A carrier under a drone's spray tank, holding the pump and spraying gear. All positions are (x, y) in mm from the tank's centre; y points to the rear.

- Above: the feet of two leg brackets, screwed with it into the tank by M5 at (±145, ±65). The welded threads may be out of place by some tenths.
- Below, boom hangers: M4 screws from above at (±120, ±16).
- Below, pump of 0.34 kg on rubber feet: M4 threads at (±26, −63) and (±26, −127).
- Below, plastic housing and compass on spacers with M3 studs: (±113, ±134) and (±20, 136).
- The tank's outlet, its 57 mm cap already on, passes down through the middle as the carrier is lifted into place. The cap then sits just below and is turned by hand.
- Landing shocks of 4 g, chemical mist.
- The compass must not be disturbed by magnetic metal.
- 500 a year, as light as possible.

All these fixings lie in one plane, so the part is a flat sheet: 1.5 mm aluminium 6061-T6, non-magnetic, laser-cut in one pass and black anodised. At 4 g the pump weighs only 0.34 × 4 × 9.81 = 13 N.

The outline just encloses the fixings, 312 × 286 mm, and narrows to 260 mm at the hangers. Between the fixings I cut the metal away in eight rounded windows. Strips at least 10 mm wide remain between them.

An 80 mm hole in the middle leaves 11.5 mm round the outlet cap.

A 1.5 mm sheet is too thin for tapped threads. Pump, housing and compass therefore get self-clinching nuts, of stainless steel 304 because the common steel ones are magnetic, in 5.4 mm holes for M4 and 4.2 mm for M3. The hangers have their own threads, so they need only 4.5 mm clearance holes. The M5 holes are 6.6 mm, to take up the places of the welded threads.

The part in FreeCAD (millimetres):

```python
"""Pump plate."""

import math

import FreeCAD as App
import Part
from FreeCAD import Vector

M4_CLEAR = 4.5
CLINCH = {3: (4.2, 6.3, 1.5), 4: (5.4, 7.9, 2), 5: (6.4, 8.7, 2)}   # self-clinching nuts: shank, body, height
LUG_X = 145
LUG_Y = 65
LUG_HOLE = 6.6                                            # for M5, with play for the welded lugs' places
HOUSING_POSTS = (113, 134)
HANGER_X = 120
HANGER_BOLT = 16
PLATE_T = 1.5
COMPASS_Y = 136
COMPASS_EARS = 20
PUMP_Y = -95
PUMP_FEET = (26, 32)


def four(x, y):
    return [(x, y), (-x, y), (-x, -y), (x, -y)]


def outline(corners):
    """A polygon face from corners (x, y, radius)."""
    arcs = []
    for i, (x, y, radius) in enumerate(corners):
        corner = Vector(x, y, 0)
        back = (Vector(*corners[i - 1][:2], 0) - corner).normalize()
        ahead = (Vector(*corners[(i + 1) % len(corners)][:2], 0) - corner).normalize()
        half = back.getAngle(ahead) / 2
        reach = radius / math.tan(half)
        middle = (back + ahead).normalize() * (radius / math.sin(half) - radius)
        arcs.append((corner + back * reach, corner + middle, corner + ahead * reach))
    edges = []
    for i, (start, middle, end) in enumerate(arcs):
        edges.append(Part.LineSegment(arcs[i - 1][2], start).toShape())
        edges.append(Part.Arc(start, middle, end).toShape())
    return Part.Face(Part.Wire(edges))


def window(x, y, width, height, radius):
    """A cutter with rounded corners, centred on (x, y)."""
    corners = [(x + dx, y + dy, radius) for dx, dy in four(width / 2, height / 2)]
    return outline(corners).extrude(Vector(0, 0, PLATE_T))


PUMP_SCREWS = [(x, PUMP_Y + y) for x, y in four(*PUMP_FEET)]
COMPASS_SCREWS = [(COMPASS_EARS, COMPASS_Y), (-COMPASS_EARS, COMPASS_Y)]

(px, py), waist, edge = HOUSING_POSTS, HANGER_X + 10, LUG_X + 11
quarter = [(waist, LUG_Y - 24), (edge, LUG_Y - 10), (edge, LUG_Y + 10), (px + 6, py + 9)]
plate = outline([(sx * x, sy * y, 8) for sx, sy in four(1, 1) for x, y in quarter[::sx * sy]]).extrude(Vector(0, 0, PLATE_T))

cutters = [Part.makeCylinder(40, PLATE_T)]
cutters += [window(x, 0, 56, 104, 12) for x in (80, -80)]
cutters += [window(x, y, 68, 58, 12) for x, y in four(74, 98)]
cutters.append(window(0, PUMP_Y, 52, 36, 10))
cutters.append(window(0, 90, 60, 78, 12))
for places, d in ((four(LUG_X, LUG_Y), LUG_HOLE), (four(HANGER_X, HANGER_BOLT), M4_CLEAR), (PUMP_SCREWS, CLINCH[4][0]), (four(px, py) + COMPASS_SCREWS, CLINCH[3][0])):
    cutters += [Part.makeCylinder(d / 2, PLATE_T, Vector(x, y, 0)) for x, y in places]

result = plate.cut(cutters)
Part.show(result)
```
